Under a lunar rover's deck, a battery pack of 72 x 111 x 18.5 mm and 295 g must be held through 15 g of launch vibration, between foam pads that are squeezed to 1.35 mm above and below it. Taking the pack's centre in plan as datum, the deck offers M2.5 threads at x ±24, y ±63, in bosses that end 5 mm below the surface on which the upper pads lie. The pads are strips of 12 x 105 mm along y, at x ±20. The pack's four upright corners are stepped back by 3.5 mm in x and 4 mm in y. A circuit board with its screws at x ±31, y ±43 hangs below and needs 6 mm of air; the pack's leads leave on its +x side, which is 111 mm long, within 12 mm of the centreline. Four are built a year.

The pack pulls with 0.295 kg x 147 m/s² = 43 N at 15 g, so stiffness matters more than strength. I mill a tray from 6061, with walls and floor 1.6 mm thick and 0.3 mm of play round the pack.

The depth sets the squeeze on the foam. Pack and pads need 18.5 + 2 x 1.35 = 21.2 mm, and the bosses already give 5 mm, so the tray is 16.2 mm deep inside. Tightened down on the bosses, it squeezes the pads right without any adjustment.

Ears 5 mm thick take the four screws. Below the floor, four posts 6 mm high carry the board; their threads run on through the floor, 7.6 mm in all. An opening of 24 x 88 mm in the floor saves 9 g between the pads. On the +x side the wall is cut down over 24 mm for the leads.

CAD program (FreeCAD, mm):

```python
"""Battery cradle, drawn upside down: z points away from the deck. The floor's inner face is z = 0; the lower pads lie on it, and the pack is at negative z."""

import math

import FreeCAD as App
import Part
from FreeCAD import Vector

AXLE_Z = 100
BODY_H = 70
WALL = 5
DECK_Z = AXLE_Z + BODY_H / 2
CLEAR = {2: 2.4, 2.5: 2.9, 3: 3.4, 5: 5.5, 6: 6.4}
PLATE_T = 6
POCKET_R = 6.5
BOSS_D = 7
BOSS_T = 11
BOSS_Z = DECK_Z - BOSS_T
BATTERY_L = 72
BATTERY_CELL_D = 18.5
BATTERY_CELLS = 6
CRADLE_SCREW = (24, 63)
BATTERY_W = BATTERY_CELLS * BATTERY_CELL_D
PAD_SQUEEZED = 1.35
PACK_TOP_Z = DECK_Z - PLATE_T - PAD_SQUEEZED
BATTERY_Z = PACK_TOP_Z - BATTERY_CELL_D / 2
CRADLE_FLOOR_Z = BATTERY_Z - BATTERY_CELL_D / 2 - PAD_SQUEEZED
CRADLE_WALL, CRADLE_POST_H, CRADLE_PLAY = 1.6, 6, 0.3
POWER_HOLES = (31, 43)


def four(x, y):
    return [(i * x, j * y) for i in (-1, 1) for j in (-1, 1)]


def rounded_box(x, y, height, radius, z):
    """A box centred on the z axis, with its upright edges rounded and its underside at z."""
    box = Part.makeBox(x, y, height, Vector(-x / 2, -y / 2, z))
    return box.makeFillet(radius, [e for e in box.Edges if e.BoundBox.ZLength > height / 2])


def cylinders(points, d, height, z):
    """Upright cylinders that stand on z."""
    return [Part.makeCylinder(d / 2, height, Vector(x, y, z)) for x, y in points]


def ear(x, y, wall_y, radius, flare, z):
    """A screw ear round (x, y) that flares into the wall's outer face at wall_y."""
    mid = flare * (1 - math.sqrt(0.5))
    side, foot = radius, radius + flare
    a = Vector(x + foot, wall_y, z)
    b = Vector(x + side, wall_y + flare, z)
    c = Vector(x + side, y, z)
    d = Vector(x - side, y, z)
    e = Vector(x - side, wall_y + flare, z)
    f = Vector(x - foot, wall_y, z)
    g = Vector(x - foot, wall_y - CRADLE_WALL, z)
    h = Vector(x + foot, wall_y - CRADLE_WALL, z)
    outline = Part.Wire([
        Part.Arc(a, Vector(x + side + mid, wall_y + mid, z), b).toShape(),
        Part.LineSegment(b, c).toShape(),
        Part.Arc(c, Vector(x, y + radius, z), d).toShape(),
        Part.LineSegment(d, e).toShape(),
        Part.Arc(e, Vector(x - side - mid, wall_y + mid, z), f).toShape(),
        Part.LineSegment(f, g).toShape(),
        Part.LineSegment(g, h).toShape(),
        Part.LineSegment(h, a).toShape(),
    ])
    return Part.Face(outline).extrude(Vector(0, 0, WALL))


CRADLE_RIM = BOSS_Z - CRADLE_FLOOR_Z

length, width = BATTERY_L + 2 * CRADLE_PLAY, BATTERY_W + 2 * CRADLE_PLAY

cradle = rounded_box(length + 2 * CRADLE_WALL, width + 2 * CRADLE_WALL, CRADLE_RIM + CRADLE_WALL, 3.2 + CRADLE_WALL, -CRADLE_RIM)
ears = [ear(x, CRADLE_SCREW[1], width / 2 + CRADLE_WALL, 4, 3.2, -CRADLE_RIM) for x in (-CRADLE_SCREW[0], CRADLE_SCREW[0])]
ears += [e.rotated(Vector(0, 0, 0), Vector(0, 0, 1), 180) for e in ears]
posts = cylinders(four(*POWER_HOLES), BOSS_D - 1, CRADLE_POST_H, CRADLE_WALL)
cradle = cradle.multiFuse(ears + posts).removeSplitter()

cradle = cradle.cut(rounded_box(length, width, CRADLE_RIM, 3.2, -CRADLE_RIM))
holes = cylinders(four(*POWER_HOLES), 2.5, CRADLE_WALL + CRADLE_POST_H, 0)
holes += cylinders(four(*CRADLE_SCREW), CLEAR[2.5], WALL, -CRADLE_RIM)
cradle = cradle.cut(holes)
cradle = cradle.cut(rounded_box(24, 88, CRADLE_WALL, POCKET_R, 0))
# the pack's leads leave here
cradle = cradle.cut(Part.makeBox(4 * CRADLE_WALL, 24, CRADLE_RIM - 3, Vector(length / 2 - 2 * CRADLE_WALL, -12, -CRADLE_RIM)))

result = cradle.removeSplitter()
Part.show(result)
```
